Next to its coupling, a 25 mm drive shaft that turns at 2,300 rpm needs its inner bearing held in line with the motor. The bearing is a round flange unit of 115 mm with a 70 mm spigot, 6 mm long, and four M10 bolts on a 90 mm circle, 45 degrees off the line to the frame; that frame is a 60 mm square steel tube, which runs parallel to the shaft with its centre 112 mm away and one face toward it. Belt pull at the far end of the shaft leaves only about 0.1 kN here, so position matters more than strength; 20 are needed a year.

Stiffness and position decide this one, so I use 10 mm S355 plate although the load is small. It is laser-cut as a lug: a round head of 58 mm radius that backs the whole bearing flange, and flanks that run to an 80 mm wide foot round the frame tube.

The tube passes through a 61 mm square hole, with 3 mm corners and 9.5 mm of plate round it. The plate can thus be welded all round and cannot lean as one tacked to a single face would. The hole allows for ordinary cold-formed tube, which may measure 60.6 mm; a hole of 60.3 mm would be 0.3 mm too tight for it. The bearing's seat is milled to 70.04 mm, since a laser edge is too rough to centre a fast shaft, and a mandrel through it can hold it in line with the motor during welding. The four M10 holes are tapped right through, so no nuts are needed behind. This is done before welding, as the motor's own plate afterwards stands 140 mm in front of them and leaves a drill or machine tap no room.

The part in build123d (millimetres):

```python
"""Steady plate."""

import math
from build123d import *

def sin(a):
    return math.sin(math.radians(a))


def cos(a):
    return math.cos(math.radians(a))


def polar(r, a, centre=(0, 0)):
    return centre[0] + r * cos(a), centre[1] + r * sin(a)


def bearing_of(p, q):
    """The direction from p to q, in degrees."""
    return math.degrees(math.atan2(q[1] - p[1], q[0] - p[0]))


def bolt_circle(d, count, start=0):
    return [polar(d / 2, start + 360 * k / count) for k in range(count)]


def corners(a, b):
    return [(i * a / 2, j * b / 2) for i in (-1, 1) for j in (-1, 1)]


SIDES = (1, -1)
PITCH = {3: 0.5, 5: 0.8, 6: 1, 8: 1.25, 10: 1.5, 12: 1.75}
CORE = {5: 4.2, 6: 5, 8: 6.8, 10: 8.5, 12: 10.2}
CLEAR = {3: 3.4, 5: 5.5, 6: 6.6, 8: 9, 10: 11, 12: 13.5}
SHAFT_PLAY, CROSS_PLAY = 0.05, 0.01  # come off each keyed seat, and off the fast cross shaft, which is ground bar, h6
STUD_HEAD = (26, 2)
HOOP_R = 305
HOOP_T = 15
WHEEL_X = 580
SPOKES, SPOKE_W, SPOKE_WALL, SPOKE_FROM = 6, 25, 1.5, 38  # the spokes run in past the bolts, over the hub's flange
DISC_T = 6
WHEEL_BOLTS = bolt_circle(112, SPOKES, 180 / SPOKES)  # one M12 between each two spokes
SPOKE_L = math.sqrt((HOOP_R - HOOP_T) ** 2 - SPOKE_W**2 / 4) - SPOKE_FROM
WEB_X = 235
AXLE_D = 35
AXLE_FROM = 188
HUB_L = 62
HUB_FLANGE_T = 12
HUB_PILOT_L = 4
HUB_FACE = WHEEL_X - SPOKE_W / 2 - DISC_T
HUB_X = HUB_FACE + HUB_PILOT_L - HUB_L
TAPER_L = 58
AXLE_TO = HUB_X + TAPER_L  # the axle ends short of the cap, which so bears on the hub alone
HUB_HOLES, HUB_HOLE = bolt_circle(98, SPOKES), 24
UCF = {  # UCF207, UCF205, and UCFC205 with its spigot
    "Axle": dict(bore=35, play=SHAFT_PLAY, side=117, hub=90, bolts=corners(92, 92), hole=14, flange=16, high=34, ring=(46.1, 1.5, 44.4), seal=62, grub=(8, 6, 39)),
    "Shaft": dict(bore=25, play=CROSS_PLAY, side=95, hub=68, bolts=corners(70, 70), hole=12, flange=14, high=27, ring=(33.8, 1.7, 35.8), seal=45, grub=(6, 5, 31)),
    "Steady": dict(bore=25, play=CROSS_PLAY, side=115, hub=66, bolts=bolt_circle(90, 4, 45), hole=12, flange=10, high=21, ring=(33.8, -4.3, 29.8), seal=45, grub=(6, 5, 25), spigot=(70, 6)),
}
AXLE_BOLTS, SHAFT_BOLTS, STEADY_BOLTS = (size["bolts"] for size in UCF.values())
SHIELD_TOP = (1083, 759)
SHIELD_SLOPE = 37
SHIELD_T = 4
MOUNT_H = 20
MOUNT_DEPTH = SHIELD_T + STUD_HEAD[1]
FRAME_DEPTH = MOUNT_DEPTH + MOUNT_H
FRAME_W = 40
FRAME_WALL = 2
MOUNT_S = (60, 260)
BRACKET_L = 50
CUSHION_SPIGOT = (22, 4)
SLEEVE_D, SLEEVE_WALL, SLEEVE_L = 14, 1.5, FRAME_W + 2 * MOUNT_H  # the nut tightens on it


def on_shield(s, depth=0):
    return polar(depth, 270 + SHIELD_SLOPE, polar(s, 180 + SHIELD_SLOPE, SHIELD_TOP))


def shield_s(z, depth):
    """How far down the slope the line at that depth comes to height z."""
    return (on_shield(0, depth)[1] - z) / sin(SHIELD_SLOPE)


FLOOR_Z = 195
DECK_Z = 467
DECK_T = 2
SKIN_T = 2.5
FLOOR = FLOOR_Z + SKIN_T
DECK_TOP = DECK_Z + DECK_T
BEAM_W = 25
PIVOT, ARM_L = (715, 285), 750
ROTOR = (PIVOT[0] - ARM_L, PIVOT[1])
ARM_X = 695
ARM_H = 160
ARM_R = 50
ARM_T = 3
RIM_T = 5
BAND_X = ARM_X + ARM_T
FACET_TILT = 11
FACET_OFF = 80
ROOT_OFF = 72
ARM_SPAN = ARM_L + ROOT_OFF - FACET_OFF  # the arm's outline repeats, turned, about half of this
ARM_B = ARM_H / 2 - ARM_R
ARM_NOSE = [(-(FACET_OFF - ARM_R + b * sin(FACET_TILT)) / cos(FACET_TILT), b) for b in (ARM_B, -ARM_B)]
RIM_EDGE = 8
SEAM_A, COVER_PITCH = 62, 125
SCREW_B = ARM_H / 2 - RIM_EDGE
END_SCREWS = [polar(ARM_R - RIM_EDGE, 135, ARM_NOSE[0]), polar(ARM_R - RIM_EDGE, 230, ARM_NOSE[1]), (SEAM_A - 12, SCREW_B), (SEAM_A - 12, -SCREW_B)]
SIDE_SCREWS = [(ARM_SPAN / 2 + k * COVER_PITCH, b) for k in range(-2, 3) for b in (SCREW_B, -SCREW_B)]
COVER_SCREWS = END_SCREWS + SIDE_SCREWS + [(ARM_SPAN - a, -b) for a, b in END_SCREWS]
NOSE_PLATE_T = 10
ROOT_PLATE_T = 12
TRUNNION_D = 88.9
TRUNNION_WALL = 2.6
FLANGE_T = 6
FLANGE_PLUG_R = 59
JOURNAL_X = 324
JOURNAL_WEB = 14
SHOULDER_T = 10
JOURNAL_R, DOWEL = 28, (8, 20)  # screws, dowels and the lead's way share one circle, which a driver reaches through the trunnion
JOURNAL_SCREWS, JOURNAL_DOWELS = ([polar(JOURNAL_R, s * a) for a in angles for s in SIDES] for angles in ((20, 60, 140), (100,)))
BOSS_X = 340
BOSS_L = 74
BOSS_D = 110
BUSH_D = 88
BUSH_L = 36
BUSH_FLANGE = 5
NIPPLE_Z = 30
SHIM_T = 2
END_PLAY = 0.3
SHOULDER_X = BOSS_X + BOSS_L + BUSH_FLANGE + END_PLAY + SHIM_T
TRUNNION_X = SHOULDER_X + SHOULDER_T
LOCK_LEVER_T = 8
LOCK_THREAD = (24, 2, 14)
SKID_D, SKID_WALL, ELBOW_R, SKID_R, SKID_RUN, SKID_RISE, SKID_END = 60.3, 2.9, 50.8, 100, 100, 60, 92
SKID_COLLAR_T = 3
FACET = polar(ARM_R + SKID_COLLAR_T, 180 + FACET_TILT, (ROTOR[0] + (ARM_NOSE[0][0] + ARM_NOSE[1][0]) / 2, ROTOR[1]))
SKID_START = polar(ELBOW_R, 270 + FACET_TILT, polar(ELBOW_R, 180 + FACET_TILT, FACET))
SKID_LEG = (SKID_START[1] - SKID_D / 2 - SKID_R * (1 - sin(FACET_TILT))) / cos(FACET_TILT)
SKID_HEEL = SKID_START[0] + SKID_LEG * sin(FACET_TILT) + SKID_R * cos(FACET_TILT) + SKID_RUN
STRUT_START = polar(SKID_END, SKID_RISE, polar(SKID_R, SKID_RISE - 90, (SKID_HEEL, SKID_D / 2 + SKID_R)))
CRADLE_W = 60
CRADLE_WALL = 2
CRADLE_R = 112
CRANK_T = 12
STEADY_T = 10
MOTOR_PLATE_T = 10
CRANK_SEAT = (82, 1)
CRANK_X = JOURNAL_X + CRANK_SEAT[1] - CRANK_T
MOTOR_BOLTS = bolt_circle(115, 4, 45)
SPIGOT_PLAY = 0.04  # motor and steady bearing sit in milled seats, which a ground mandrel keeps in line while the cradle is welded
STEADY_SEAT = UCF["Steady"]["spigot"][0] + SPIGOT_PLAY
SHAFT_D = 25
SHAFT_FROM = 160
PULLEY_X = BAND_X + ROOT_PLATE_T + UCF["Shaft"]["ring"][2]
PULLEY_W = 38
PULLEY_END = PULLEY_X + PULLEY_W
SLIDE_T = 15
SLIDE_DROP = 65
SLIDE_NUT = 12
CONDUIT_W, CONDUIT_WALL, CONDUIT_A, LEAD_TUBE_TO = 15, 1.5, (220, 640), 680  # keep the pickup's lead off the belt and the cross shaft
LEAD_WAY = CONDUIT_W - 2 * CONDUIT_WALL  # passes an M8 plug
PICKUP_T = 6
TUBE_D, TUBE_WALL, TUBE_X = 55, 4, 638
LINK_D = 8
LINK_W = 27
ROTOR_BEARING = (35, 72, 23)  # 2207-2RS
CLIP_FLOAT = {1: 0.15, -1: 1}  # to its circlip, which takes a sideways push on a skid before the wrap guard can rub
BEARING_X = {s: BAND_X - CLIP_FLOAT[s] - ROTOR_BEARING[2] for s in SIDES}
HOUSING_X = 656
HOUSING_T = 10
HOUSING_BOLTS = bolt_circle(104, 4, 45)
STAY_X = 735
FORK_GAP = 21
LEG_W = 30
LEG_WALL = 1.5
APEX_Z = 1254
APEX_Y = 2030
APEX_T = 5
FOOT_T = 6
FOOT_TOP = DECK_TOP + FOOT_T
FRONT_LEG = (Vector(0, 1430, FOOT_TOP), Vector(0, 2018, APEX_Z))
REAR_LEG = (Vector(384, 2222, 650), Vector(38, 2038, APEX_Z))
LEG_TILT = [(top - low).get_angle(Vector(0, 0, 1)) for low, top in (FRONT_LEG, REAR_LEG)]
RECEIVER_SCREWS = [(-8, 36), (8, 36)]
STATION_T = 5
STATION_SCREWS = [(-24, -24), (24, 24)]
BATTERY = (300, 360, 240)
PAD_GAP = 4
STOP_W, STOP_WALL, STOP_L = 25, 1.5, 200
BATTERY_TOP = FLOOR + PAD_GAP + BATTERY[2]
BAY, COAMING_W, COAMING_WALL, LID_RIB_L = 380, 25, 1.5, 668  # the battery lifts out through a hatch of its own in the rear lid
RIVET_NUT = (9, 13, 20)
SINK_Y = (1005, 1665)
SINK_T = 8
UNITS = {  # body, screws, places on the heat plate
    "Rotor controller": ((156, 144, 62), corners(174, 120), [(0, 1115)]),
    "Wheel controller": ((80, 116, 48), [(0, -67), (0, 67)], [(50, 1280), (-50, 1280)]),
    "Fuse block": ((156, 56, 36), [(-87, 0), (87, 0)], [(0, 1405)]),
    "Contactor": ((70, 60, 70), [(0, -39), (0, 39)], [(-50, 1510)]),
    "Converter": ((70, 60, 32), [(0, -39), (0, 39)], [(50, 1500)]),
    "Main fuse": ((96, 36, 36), [(-57, 0), (57, 0)], [(-30, 1605)]),
    "Tilt sensor": ((36, 36, 20), [(0, -27), (0, 27)], [(68, 1596)]),
}


def broken(profile):
    """A profile of (r, z) or (r, z, chamfer) with its chamfers cut."""
    points = []
    for before, p, after in zip(profile[-1:] + profile[:-1], profile, profile[1:] + profile[:1]):
        points += [polar(p[2], bearing_of(p, q), p) for q in (before, after)] if len(p) == 3 else [p]
    return points


def turned(profile):
    with BuildPart() as part:
        with BuildSketch(Plane.XZ):
            Polygon(*broken(profile), align=None)
        revolve(axis=Axis.Z)
    return part.part


def ring(bore, d, z0, z1, edge=0):
    return [(r / 2, z, edge) if edge and r else (r / 2, z) for r, z in ((bore, z0), (d, z0), (d, z1), (bore, z1))]


def hole(at, along, d, depth):
    return {"at": list(at), "along": list(along), "d": d, "depth": depth}


def tapped(at, along, d, depth, drilled=None):
    return {**hole(at, along, CORE[d], drilled or depth + 3 * PITCH[d] + 0.3 * CORE[d]), "tap": d, "tap_depth": depth}


def box_section(w, wall):
    return {"type": "box", "w": w, "h": w, "wall": wall, "r": 2 * wall}


def tube_section(d, wall):
    return {"type": "tube", "d": d, "wall": wall}


def lug_outline(r, tail, half, bore=0):
    """A round head at the origin whose flanks run to a foot, 2 x half wide, at x = tail."""
    touch = bearing_of((0, 0), (tail, half)) + math.degrees(math.acos(r / math.hypot(tail, half)))
    with BuildSketch() as outline:
        with BuildLine():
            Polyline(polar(r, -touch), (tail, -half), (tail, half), polar(r, touch))
            ThreePointArc(polar(r, touch), (-r, 0), polar(r, -touch))
        make_face()
        if bore:
            Circle(bore / 2, mode=Mode.SUBTRACT)
    return outline.sketch


def through(places, d, t):
    """Holes tapped through a plate that lies on z = 0."""
    return [tapped((x, y, t), (0, 0, -1), d, t + 2 * PITCH[d]) for x, y in places]


def clear_holes(places, d, top, t):
    return [hole((x, y, top), (0, 0, -1), d, t + 0.4 * d) for x, y in places]


def dowel_holes(t):
    return [{**hole((x, y, 0), (0, 0, 1), DOWEL[0] - 0.2, t + 5), "ream": DOWEL[0]} for x, y in JOURNAL_DOWELS]


RAIL_DEPTH = FRAME_DEPTH + FRAME_W / 2
BAR_X = STAY_X + FORK_GAP / 2
CUTS = {  # section, length, mitres
    "Spoke": (box_section(SPOKE_W, SPOKE_WALL), SPOKE_L),
    "Shield bar": (box_section(FRAME_W, FRAME_WALL), 2 * BAR_X),
    "Shield rail": (box_section(FRAME_W, FRAME_WALL), shield_s(DECK_TOP, RAIL_DEPTH) - FRAME_W / 2, 0, 90 - SHIELD_SLOPE),
    "Shield post": (box_section(FRAME_W, FRAME_WALL), (on_shield(0, FRAME_DEPTH + FRAME_W)[1] - DECK_TOP) / cos(SHIELD_SLOPE), 0, -SHIELD_SLOPE),
    "Deck beam": (box_section(BEAM_W, 2), 2 * WEB_X),
    "Battery stop": (box_section(STOP_W, STOP_WALL), STOP_L),
    "Battery post": (box_section(STOP_W, STOP_WALL), BATTERY_TOP - FLOOR - STUD_HEAD[1]),
    "Lid rib": (box_section(COAMING_W, COAMING_WALL), LID_RIB_L),
    "Coaming": (box_section(COAMING_W, COAMING_WALL), BAY),
    "Shield bracket": (box_section(FRAME_W, FRAME_WALL), BRACKET_L),
    "Mount sleeve": (tube_section(SLEEVE_D, SLEEVE_WALL), SLEEVE_L),
    "Trunnion": (tube_section(TRUNNION_D, TRUNNION_WALL), BAND_X - TRUNNION_X),
    "Skid strut": (tube_section(SKID_D, SKID_WALL), (ROTOR[1] - ARM_H / 2 - STRUT_START[1]) / sin(SKID_RISE), 0, 90 - SKID_RISE),
    "Cradle tube": (box_section(CRADLE_W, CRADLE_WALL), 2 * CRANK_X),
    "Lead conduit": (box_section(CONDUIT_W, CONDUIT_WALL), CONDUIT_A[1] - CONDUIT_A[0]),
    "Rotor tube": (tube_section(TUBE_D, TUBE_WALL), 2 * TUBE_X),
    "Lead tube": (tube_section(CONDUIT_W, CONDUIT_WALL), LEAD_TUBE_TO - JOURNAL_X - JOURNAL_WEB),
    "Front leg": (box_section(LEG_W, LEG_WALL), (FRONT_LEG[1] - FRONT_LEG[0]).length, LEG_TILT[0], LEG_TILT[0]),
    "Rear leg": (box_section(LEG_W, LEG_WALL), (REAR_LEG[1] - REAR_LEG[0]).length, LEG_TILT[1] / 2, LEG_TILT[1]),
    "Leg post": (box_section(LEG_W, LEG_WALL), REAR_LEG[0].Z - FOOT_TOP, 0, -LEG_TILT[1] / 2),
    "Axle": ({"type": "round", "d": AXLE_D}, AXLE_TO - AXLE_FROM),
    "Cross shaft": ({"type": "round", "d": SHAFT_D}, PULLEY_END - SHAFT_FROM),
}
STUB_SEAT = {s: BEARING_X[s] - TUBE_X for s in SIDES}
STUB_CLIP = {s: STUB_SEAT[s] + ROTOR_BEARING[2] for s in SIDES}
STUB_END = PULLEY_END - TUBE_X
HOUSING_L = BAND_X - HOUSING_X
BUSH_Z = BOSS_L - BUSH_L
ANCHOR_L = FRAME_DEPTH + (LINK_W - LINK_D) / 2
DRILLS = {
    "Trunnion flange": through([(-FLANGE_PLUG_R, 0)], 8, FLANGE_T),
    "Idler slide": through([(0, 0)], 12, SLIDE_T) + [tapped((0, -SLIDE_DROP, SLIDE_T / 2), (0, 1, 0), 8, SLIDE_NUT + 3)],
    "Station plate": through(STATION_SCREWS, 5, STATION_T),
    "Lock lever": [{**hole((0, 0, LOCK_LEVER_T), (0, 0, -1), LOCK_THREAD[0] - LOCK_THREAD[1], LOCK_LEVER_T + 15), "tap": LOCK_THREAD[0], "pitch": LOCK_THREAD[1], "tap_depth": LOCK_LEVER_T + 4}],
    "Root plate": through(SHAFT_BOLTS, 10, ROOT_PLATE_T),
    "Nose plate": clear_holes(HOUSING_BOLTS, CLEAR[8], NOSE_PLATE_T, NOSE_PLATE_T),
    "Motor plate": clear_holes(MOTOR_BOLTS, CLEAR[8], MOTOR_PLATE_T, MOTOR_PLATE_T),
    "Steady plate": through(STEADY_BOLTS, 10, STEADY_T),
    "Arm rim": through(COVER_SCREWS, 5, RIM_T),
    "Apex plate": through([(x, y + FRONT_LEG[1].Y - APEX_Y) for x, y in RECEIVER_SCREWS], 5, APEX_T),
    "Heat plate": through([(x + u, y + v - sum(SINK_Y) / 2) for _, screws, places in UNITS.values() for x, y in places for u, v in screws], 5, SINK_T),
    "Pickup bracket": [{**hole((0, 0, PICKUP_T), (0, 0, -1), 11, PICKUP_T + 9), "tap": 12, "pitch": 1, "tap_depth": PICKUP_T + 2}],
    "Hub": [tapped((x, y, HUB_L - HUB_PILOT_L), (0, 0, -1), 12, HUB_FLANGE_T + 4) for x, y in WHEEL_BOLTS] + clear_holes(HUB_HOLES, HUB_HOLE, HUB_L - HUB_PILOT_L, HUB_FLANGE_T),
    "Crank plate": through(JOURNAL_SCREWS, 8, CRANK_T) + dowel_holes(CRANK_T),
    **dict.fromkeys(("Drive housing", "Idle housing"), [tapped((x, y, HOUSING_L + HOUSING_T), (0, 0, -1), 8, HOUSING_T + 3) for x, y in HOUSING_BOLTS]),
    "Pivot boss": [tapped((s * BOSS_D / 2, 0, BUSH_Z + NIPPLE_Z), (-s, 0, 0), 6, 15) for s in SIDES],  # grease nipple, and the screw that locks the bush
    "Pivot bush": [hole((s * BUSH_D / 2, 0, NIPPLE_Z), (-s, 0, 0), CLEAR[6], 8) for s in SIDES],
    "Axle": [tapped((0, 0, AXLE_TO - AXLE_FROM), (0, 0, -1), 12, 26)],
    "Cross shaft": [tapped((0, 0, PULLEY_END - SHAFT_FROM), (0, 0, -1), 6, 14)],
    "Drive stub": [tapped((0, 0, STUB_END - 0.5), (0, 0, -1), 6, 14)],
    "Idle stub": [tapped((0, 0, STUB_CLIP[-1] - 0.5), (0, 0, -1), 6, 14)],  # the welded rotor runs between centres in these two holes
    "Journal": [hole((x, y, 0), (0, 0, 1), d, JOURNAL_WEB + 5) for places, d in ((JOURNAL_SCREWS, CLEAR[8]), ([(-JOURNAL_R, 0)], LEAD_WAY)) for x, y in places] + dowel_holes(JOURNAL_WEB),
    "Chain anchor": [tapped((0, 0, ANCHOR_L), (0, 0, -1), 10, 16)],
    **{piece: [hole((side * FRAME_W / 2, 0, z), (-side, 0, 0), CUSHION_SPIGOT[0], 14) for z in places for side in SIDES]
       for piece, places in (("Shield rail", [s - FRAME_W / 2 for s in MOUNT_S]), ("Shield bracket", [BRACKET_L / 2]))},
    **{piece: [hole((COAMING_W / 2, 0, CUTS[piece][1] / 2), (-1, 0, 0), RIVET_NUT[0], 8)] for piece in ("Lid rib", "Coaming")},
}


def cradle_plate(r, bore, t, over_tube=True):
    half = CRADLE_W / 2 + 10
    with BuildPart() as part:
        with BuildSketch() as plate:
            add(lug_outline(r, CRADLE_R + half, half, bore))
            fillet(plate.vertices().group_by(Axis.X)[-1], 10)
            with Locations((CRADLE_R, 0)):
                side, corner = (CRADLE_W + 1, 3) if over_tube else (CRADLE_W - 16, 2 * CRADLE_WALL)  # cold-formed tube may be 1% over its size
                RectangleRounded(side, side, corner, mode=Mode.SUBTRACT)
        extrude(amount=t)
    return part.part


seat = STEADY_SEAT
shape = cradle_plate(58, seat, STEADY_T)
holes = DRILLS["Steady plate"]

with BuildPart() as part:
    add(shape)
    for h in holes:
        r, deep = h.get("ream", h["d"]) / 2, h["depth"]
        with Locations(Plane(h["at"], z_dir=h["along"])):
            add(turned([(0, -0.5), (r, -0.5), (r, deep - 0.6 * r), (0, deep)]), mode=Mode.SUBTRACT)
            if "tap" in h:
                add(turned(ring(0, h["tap"], -0.5, h["tap_depth"])), mode=Mode.SUBTRACT)

result = part.part
```
